Spray liquid is broken into droplets of 100 to 200 µm by a disc that spins at up to 13,000 rpm under each of a drone's four atomisers. The datum is the underside of the motor's 41 mm housing, from which up to 4 L/min falls through a ring of holes between radii 14.5 and 17.5 mm. The 7 mm shaft has two flats 5 mm apart and ends in a shoulder 5 mm below the datum, and an M4 stud runs on to 17.5 mm; the motor gives 0.19 N m continuously. Farm chemicals, grit and a yearly need of 1,200 complete the task.

Torque limits the diameter. At 12,000 rpm and full flow, 0.067 kg/s leaving a 91 mm rim takes 0.17 N m; a 100 mm rim would take 0.21, more than the motor gives.

The liquid drops through a 37.6 mm mouth on to a 36 mm slinger, which throws it against the underside of a cone. There it spreads and runs out along 24 low ribs, 1 mm thick, to a thin rim. Six spokes join cone and slinger.

Acetal stands the chemicals and is light. At 13,000 rpm the rim runs at 62 m/s, and its hoop stress is about 1,410 × 62² = 5.4 MPa, low for this plastic. The cone's wall is about 2 mm.

The disc starts 1 mm below the housing. A pocket with flats, 5.1 mm apart, takes the torque from the shaft, and a 4.2 mm hole passes the stud for a nut. The piece is moulded and parted at the rim: one half of the mould reaches through the mouth and meets the other between the spokes, so no slides are needed.

CAD program (FreeCAD, mm):

```python
"""Atomiser disc. A cone on six spokes. The slinger in its middle throws the liquid against its underside, where it runs out along the ribs. z = -272 is the underside of the motor's housing."""

import math
import FreeCAD as App
import Part
from FreeCAD import Vector

HOUSING_D = 41
DISC_D, DISC_TOP, DISC_RIM = 91, -273, -294
DISC_MOUTH, DISC_HUB, DISC_SEAT, DISC_PLATE, DISC_UNDER, DISC_SPOKES, DISC_RIBS = 37.6, -274.5, -277, -280, -283, 6, 24
SLINGER_D, SPINNER_SHAFT, SPINNER_FLATS = 36, 7, 5

AXIS = Vector(0, 0, 1)


def profile(points, y=0):
    """The face within (x, z) points, upright at y."""
    return Part.Face(Part.makePolygon([Vector(x, y, z) for x, z in points + points[:1]]))


def section(outside, inside):
    """Half the section of a round piece, from (radius, z) along its outside and its bore."""
    return profile(outside + inside[::-1])


def polar(shape, count):
    """Copies of shape, evenly spaced around the axis."""
    return [shape.rotated(Vector(0, 0, 0), AXIS, i * 360 / count) for i in range(count)]


def disc_mouth():
    """The opening through which the liquid falls on the disc's slinger."""
    return Part.makeCone(SLINGER_D / 2, DISC_MOUTH / 2, DISC_TOP - DISC_PLATE, Vector(0, 0, DISC_PLATE))


r, rim_r, bore = HOUSING_D / 2, DISC_D / 2, 2.1
cone = [(DISC_MOUTH / 2, DISC_TOP), (r + 1, DISC_TOP), (rim_r - 0.1, DISC_RIM + 3), (rim_r, DISC_RIM), (rim_r - 1.2, DISC_RIM), (rim_r - 1.4, DISC_RIM + 1.6), (r + 1.2, DISC_TOP - 2.6),
        (DISC_MOUTH / 2 + 0.1, DISC_TOP - 2)]

spoke = profile([(SLINGER_D / 2 - 2, DISC_TOP - 1), (r + 1, DISC_TOP - 1), (r + 12.5, DISC_UNDER), (SLINGER_D / 2 - 2, DISC_UNDER)], -2).extrude(Vector(0, 4, 0))
# the spokes' sides lean by 1 degree and are thinner at the bottom
low = DISC_UNDER - 1
top_y = 1.4
low_y = top_y - (DISC_TOP - low) * math.tan(math.radians(1))
drafted = Part.Face(Part.makePolygon([
    Vector(0, -top_y, DISC_TOP), Vector(0, top_y, DISC_TOP), Vector(0, low_y, low), Vector(0, -low_y, low), Vector(0, -top_y, DISC_TOP),
])).extrude(Vector(rim_r, 0, 0))
web = spoke.common(drafted).cut(disc_mouth())
webs = polar(web, DISC_SPOKES)

shell = profile(cone).revolve(Vector(0, 0, 0), AXIS, 360)
hub = section([(5.8, DISC_HUB), (6, DISC_PLATE), (SLINGER_D / 2, DISC_PLATE), (SLINGER_D / 2 - 0.1, DISC_UNDER)], [(bore, DISC_HUB), (bore, DISC_UNDER)]).revolve(Vector(0, 0, 0), AXIS, 360)
disc = shell.multiFuse(webs + [hub]).removeSplitter()

# takes the shaft's two flats
seat = Part.makeCylinder(SPINNER_SHAFT / 2 + 0.05, DISC_HUB - DISC_SEAT, Vector(0, 0, DISC_SEAT))
flats = Part.makeBox(SPINNER_FLATS + 0.1, 2 * SPINNER_SHAFT, DISC_HUB - DISC_SEAT, Vector(-(SPINNER_FLATS + 0.1) / 2, -SPINNER_SHAFT, DISC_SEAT))
disc = disc.cut(seat.common(flats))

rib = profile([(r + 14, DISC_TOP - 11), (rim_r - 0.8, DISC_RIM + 2.4), (rim_r - 0.8, DISC_RIM + 0.4), (r + 14, DISC_TOP - 13)], -0.5)
blade = rib.extrude(Vector(0, 1, 0))
disc = disc.multiFuse(polar(blade, DISC_RIBS)).removeSplitter()

result = disc
Part.show(result)
```
